In a servo's crowded gear room, this wheel turns around a fixed tower up to 6.6 mm across, whose top ends 0.1 mm below the datum, z = 0. Above the tower it is fixed to a steel pinion's 4.04 mm stub, entering from above. An 11-tooth pinion drives it, module 0.3, 20°, shifted by +0.3, on an axis 9 mm away, with teeth from z = -5.4 to -2.5 and a force of 27 N. On that same axis a 15.7 mm wheel lies below z = -5.4, a 6.8 mm pinion begins at z = -2.4, and another wheel passes over at z = 3.7. Float can close each gap by 0.3 mm, and 0.4 mm must be left. The parts run in grease; the yearly number is 40,000.

A flat wheel cannot work here. It has to be held above the tower, but at that height its rim would run into the 6.8 mm pinion. So it is a bell: the web sits on top, and the teeth hang 4.7 mm down around the tower.

The rim must fit between z = -5.4 and -2.4. With 0.7 mm kept free at each side, 1.6 mm is left for the teeth. The centres give 49 of them, shifted by -0.3.

The bell is 9.6 mm outside, 0.8 mm clear of the neighbouring pinion, and 7.4 mm inside, 0.4 mm clear of the tower. Its wall is 1.1 mm thick.

The web is 2 mm thick and has a 4 mm bore, a 0.04 mm press on the stub, with a countersink to start it. Brass carries 27 N on this face without hardening. The outside and the seat are turned in one chucking so that they run true, then the hollow is turned and the teeth are hobbed.

The part in CadQuery (millimetres):

```python
"""Second wheel. A bell: the web that takes the pinion stands on z = 0, and the teeth hang below it."""

import math
import cadquery as cq

LEAD_IN = 0.3
MODULES = (0.3, 0.3, 0.3, 0.5)  # from the motor to the output
WHEEL_TEETH = (51, 49, 47, 33)
PRESSURE_ANGLE = 20
SHIFT = 0.3  # plus on pinions, minus on wheels
BACKLASH = (0.06, 0.06, 0.06, 0.03)  # off the wheels; the fine meshes leave room for the moulded centres
WHEEL_W = (1, 1.6, 2, 5.2)
BELL_D, BELL_BORE, BELL_DROP, BELL_WEB = 9.6, 7.4, 4.7, 2  # the second wheel hangs down round the tower
WHEEL_BORES = (3.3, 4, 5.5)


def polar(radius, degrees):
    return radius * math.cos(math.radians(degrees)), radius * math.sin(math.radians(degrees))


def seat(d, depth, lead_in=LEAD_IN):
    """The room of a blind hole, with its chamfered mouth on z = 0."""
    return (
        cq.Workplane("XZ")
        .polyline([(0, 0), (d / 2 + lead_in, 0), (d / 2, lead_in), (d / 2, depth), (0, depth)])
        .close()
        .revolve(360, (0, 0), (0, 1))
    )


def tip_d(module, teeth, shift):
    return module * (teeth + 2 + 2 * shift)


def toothed(module, teeth, shift, backlash=0):
    """An involute spur gear's outline, with a tooth on +x."""
    # One arc for each flank, and no fillet at its root
    alpha, pitch, pitch_r = math.radians(PRESSURE_ANGLE), 360 / teeth, module * teeth / 2
    base_r, root_r, tip_r = pitch_r * math.cos(alpha), pitch_r + module * (shift - 1.25), tip_d(module, teeth, shift) / 2
    foot_r = max(root_r, base_r)
    half = (module * (math.pi / 2 + 2 * shift * math.tan(alpha)) - backlash) / (2 * pitch_r) + math.tan(alpha) - alpha
    rolls = [(r, math.acos(base_r / r)) for r in (foot_r, (foot_r + tip_r) / 2, tip_r)]
    points = [(r, math.degrees(half - math.tan(roll) + roll)) for r, roll in rolls]
    (_, foot), (middle_r, middle), (_, tip) = points

    outline = cq.Workplane("XY").moveTo(*polar(root_r, -foot))
    for k in range(teeth):
        turn = k * pitch
        if foot_r > root_r:
            outline = outline.lineTo(*polar(foot_r, turn - foot))
        outline = (
            outline.threePointArc(polar(middle_r, turn - middle), polar(tip_r, turn - tip))
            .threePointArc(polar(tip_r, turn), polar(tip_r, turn + tip))
            .threePointArc(polar(middle_r, turn + middle), polar(foot_r, turn + foot))
        )
        if foot_r > root_r:
            outline = outline.lineTo(*polar(root_r, turn + foot))
        outline = outline.threePointArc(polar(root_r, turn + pitch / 2), polar(root_r, turn + pitch - foot))
    return outline.close()


def wheel_outline(mesh):
    return toothed(MODULES[mesh], WHEEL_TEETH[mesh], -SHIFT, BACKLASH[mesh])


bell = cq.Workplane("XY").circle(BELL_D / 2).extrude(BELL_DROP + BELL_WEB)

gear = (
    wheel_outline(1)
    .extrude(WHEEL_W[1])
    .union(bell)
    .cut(seat(BELL_BORE, BELL_DROP))
    .translate((0, 0, -BELL_DROP))
)
gear = (
    gear.faces(">Z")
    .workplane(origin=(0, 0, BELL_WEB))
    .cskHole(WHEEL_BORES[1], WHEEL_BORES[1] + 2 * LEAD_IN, 90)
)

result = gear
```
